On a toy's crankshaft one small piece does two jobs: it holds the end of the clutch spring, and it drives a loose crank that a spring then throws ahead.

Datum: the shaft's shoulder, left positive, in mm.
- Shaft: steel hexagon, 2.5 across flats, right of the shoulder; round, 3 across, left of it.
- Clutch spring: 5.6 inside, 6.6 outside, 5 N; its end must sit at -1.9.
- Clutch dog: pressed on from the right, it must come to rest at -4.4.
- Loose crank: a lug spanning 100° between radii 1.6 and 2.95, from 0.2 to 2.15, on a hub of 6. It must be able to run 160° ahead.
- Gearbox wall at 2.1; nothing else within 9 of the axis.
- Torque 38 mN m at most, with a knock at each of 150 turns a minute.
- 200,000 pieces a year, greased.

The loose crank's lug takes 100° and needs 160° of freedom, so 100° remains for the driving lug. It stands between radii 1.7 and 3.5 mm in a cup 6.4 mm wide, whose wall backs it against the knocks. The lugs meet on about 1.25 x 1.75 mm. At 38 mN m that is 16 N, or about 7.5 MPa, where acetal yields at some 65 MPa. The lugs press and part there, and hardly slide.

A hexagonal bore, 2.42 mm across flats, is pressed on the 2.5 mm shaft until the cup's floor meets the shoulder. That one stop places everything else, so the bore has no lead-in and the shoulder lands on flat floor. A lead-in 0.3 mm deep at 45° would be 3.02 mm across at the floor and swallow the 3 mm shoulder, whose edge would then bite into the slope. The shaft's end is chamfered to 2.4 mm and finds the bore without it. The flange's back, 1.9 mm to the right, seats the spring. A 5 mm sleeve runs 2.5 mm further to centre the spring and to stop the dog at -4.4, so the spring's length needs no adjusting.

The 9 mm body ends 0.15 mm short of the gearbox wall. All of it can be moulded along the axis.

The part in build123d (millimetres):

```python
"""Spring collar. It is pressed against the shaft's shoulder. The lug in its cup pushes the loose crank, and lets it run ahead.

Zero is the spring's seat, 1.9 mm right of the shoulder, and +Z points left.
OUTPUT_X, SHAFT_STEPS and CASE_INSIDE count from the toy's middle instead, which puts the shoulder at 9.5.
"""

import math
from build123d import *

def sin(angle):
    return math.sin(math.radians(angle))


def cos(angle):
    return math.cos(math.radians(angle))


def polar(at, reach, angle):
    return at[0] + reach * cos(angle), at[1] + reach * sin(angle)


DRAFT = 0.75
LEAST_DRAFT = 0.6
FACE = 3
CRANK_TURN, HOP_TURN, DRIVE_LUG = 30, 50, 100  # degrees: a corner of the hexagon, the middle of the loose crank's lug when driven, and the width of each lug
OUTPUT_X = -0.6
CLUTCH_HUB = 5
COLLAR_HUB = 2.5
CLUTCH_SPRING = dict(wire=0.5, outer=6.6, active_coils=3, free_length=10.6, fitted_length=5.2)  # 5 N: it slips at 35 to 38 mN m
SHAFT = 3
HEX_PRESS = 2.42
SHAFT_STEPS, JOURNAL, RUN_PLAY, COLLAR_D = (-16.3, 9.5, 17.4), 6, 0.2, 9  # steps: end of the hexagon, its shoulder, the head
CASE_INSIDE = 11.6


def post(at, d, z0, z1, draft=DRAFT):
    """A round post, d across at z0, that widens by its draft toward z1."""
    base, high = Plane((*at, z0), (1, 0, 0), (0, 0, z1 - z0)), abs(z1 - z0)
    if not draft:
        return Solid.make_cylinder(d / 2, high, base)
    return Solid.make_cone(d / 2, d / 2 + high * sin(draft) / cos(draft), high, base)


def slab(face, z0, z1, draft=DRAFT):
    """A flat outline raised from z0 to z1, narrowing by its draft."""
    face, up = face if face.normal_at().Z > 0 else -face, Vector(0, 0, abs(z1 - z0))
    solid = Solid.extrude_taper(face, up, draft) if draft else Solid.extrude(face, up)
    return Pos(0, 0, z0) * (solid if z1 > z0 else solid.mirror(Plane.XY))


def polygon(points):
    return Face(Wire.make_polygon(points))


def sector(radii, start, end):
    arcs = [[polar((0, 0), r, way) for way in (start, (start + end) / 2, end)] for r in radii[::-1]]
    return Face(Wire([*(Edge.make_three_point_arc(*a) for a in arcs), *(Edge.make_line(arcs[0][k], arcs[1][k]) for k in (0, 2))]))


def hexagon(across, corner=0):
    return polygon([polar((0, 0), across / 2 / cos(30), corner + 60 * k) for k in range(6)])


SPRING_END = OUTPUT_X + FACE + CLUTCH_SPRING["fitted_length"]

floor, top, flank = SHAFT_STEPS[1] - SPRING_END, CASE_INSIDE - 0.15 - SPRING_END, HOP_TURN - DRIVE_LUG / 2
with BuildPart() as collar:
    add([post((0, 0), COLLAR_D, 0, top, -DRAFT), post((0, 0), CLUTCH_HUB, 0, -COLLAR_HUB, -LEAST_DRAFT)])
    add(post((0, 0), JOURNAL + 0.4, floor, top), mode=Mode.SUBTRACT)
    add(slab(sector((SHAFT / 2 + RUN_PLAY, JOURNAL / 2 + 0.5), flank - DRIVE_LUG, flank), floor, top))
    add(slab(hexagon(HEX_PRESS, CRANK_TURN), floor + 1, -COLLAR_HUB - 1, 0), mode=Mode.SUBTRACT)  # no lead-in: the shaft's shoulder stops on the floor

result = collar.part
```
